A toy robot's lithium pack lies in a bay a little larger than itself, because such packs thicken with age. Something soft has to stop it rattling when the robot walks, dances or falls over.

- Pack: 90 g, 56 mm wide, 46 deep and 16 high, with a soft wrapping that nothing hard or sharp may press.
- Above it, the gap to the bay's roof is 2.0 to 2.2 mm. Two pads go here, side by side, glued to the pack.
- In front, the gap to the door is 2.2 mm. One pad goes here, glued to a flat part of the door 32 mm wide and 15.5 high.
- The pads must yield as the pack grows, and come out with pack or door when a shop changes the battery.

One pad for all three places, 90,000 a year.

Both gaps are nearly the same, so a single thickness does for roof and door. At 3 mm free, the foam is squeezed by 0.8 to 1.0 mm, about 30%. That is enough to hold a 90 g pack still, and leaves the foam room to give way when the pack swells. For that it must be a soft, open-celled foam: such a pack can thicken by about 10% over its life, here 1.6 mm, and the pads on its top are then left 0.4 to 0.6 mm, 13 to 20% of their free height. A light foam of 30 kg/m³ has less than 0.1 mm of solid in its 3 mm, so it can still give there; a closed-celled foam would press hard on the wrapping.

The door sets the outline: 30 × 12 mm fits its flat with about 1 mm to spare at each end. The same strip laid front to back fits on the pack's top, and two of them there spread the pressure evenly.

It is cut from sheet with a steel-rule die, which costs next to nothing in tooling. The corners are rounded 2 mm, so that they don't lift when the pack slides in.

The part in CadQuery (millimetres):

```python
"""Battery pad."""

import cadquery as cq

FOAM = (30, 12, 3)


def make_battery_pad():
    """Foam, drawn free"""
    long, wide, thick = FOAM
    return (
        cq.Workplane("XY")
        .rect(long, wide)
        .extrude(thick)
        .edges("|Z")
        .fillet(2)
    )


result = make_battery_pad()
```
